A drone stands on two legs, each a straight strut between a bracket on the frame and a tee on the skid.

Distances run down the leg from the floor of the bracket's socket.
- Bracket: 20.2 mm bore, mouth at 24 mm, M3 cross bolt at 17 mm.
- Tee: 20.2 mm bore, mouth at 151 mm, floor at 176.1 mm, M3 cross bolt at 160.1 mm, parallel to the first.
- Load in a 3 g landing: 78 N upward on the skid, up to 154 mm fore or aft of the leg. The bolts lie in that fore-and-aft direction.
- Weight counts, as it flies.
- The workshop stocks no carbon fibre. Six legs a year.

A landing on the skid's end bends the leg by 78 N x 154 mm = 12 N·m, which matters far more than the push along it. A round tube that fills the 20 mm sockets makes the most of little metal.

With a 1 mm wall, the section at a cross bolt has 212 mm³ left, because the 3.2 mm holes sit where the bending is highest. That gives 57 MPa nominal, and 6061-T6 yields near 240, so there is room for the stress peak at the hole's edge.

The length is 176 mm, which stands on the upper floor and leaves 0.1 mm at the lower. The tube weighs 28 g. It is sawn from stock, drilled for both bolts and anodised black.

The model, in FreeCAD:

```python
"""Leg."""

import FreeCAD as App
import Part
from FreeCAD import Vector
from math import cos, radians, sin

ARM_Z = 215
PLATE_T, PLATE_GAP = 2.5, 30
FLOOR_Z = ARM_Z - PLATE_GAP / 2
UNDER_Z = FLOOR_Z - PLATE_T
GEAR_WALL = 1
SKID_Z = 10
SPLAY = 15
LEG_D = 20
LEG_FROM = 8
LEG_L = 176
LEG_AXIS_L = (UNDER_Z - SKID_Z) / cos(radians(SPLAY))
LEG_BOLT_S = (25, LEG_AXIS_L - 26)


def polar(r, angle):
    return r * cos(radians(angle)), r * sin(radians(angle))


def rod(d, start, way, length):
    return Part.makeCylinder(d / 2, length, Vector(*start), Vector(*way))


LEG_HOLES = [(s - LEG_FROM, 0) for s in LEG_BOLT_S]
TUBE_BOLT_HOLE = 3.2
d = LEG_D
wall = GEAR_WALL
length = LEG_L
holes = LEG_HOLES
hole_d = TUBE_BOLT_HOLE

tube = rod(d, (0, 0, 0), (1, 0, 0), length)
tube = tube.cut(rod(d - 2 * wall, (0, 0, 0), (1, 0, 0), length))
for x, angle in holes:
    tube = tube.cut(rod(hole_d, (x, *polar(-d, angle)), (0, *polar(1, angle)), 2 * d))

result = tube
Part.show(result)
```
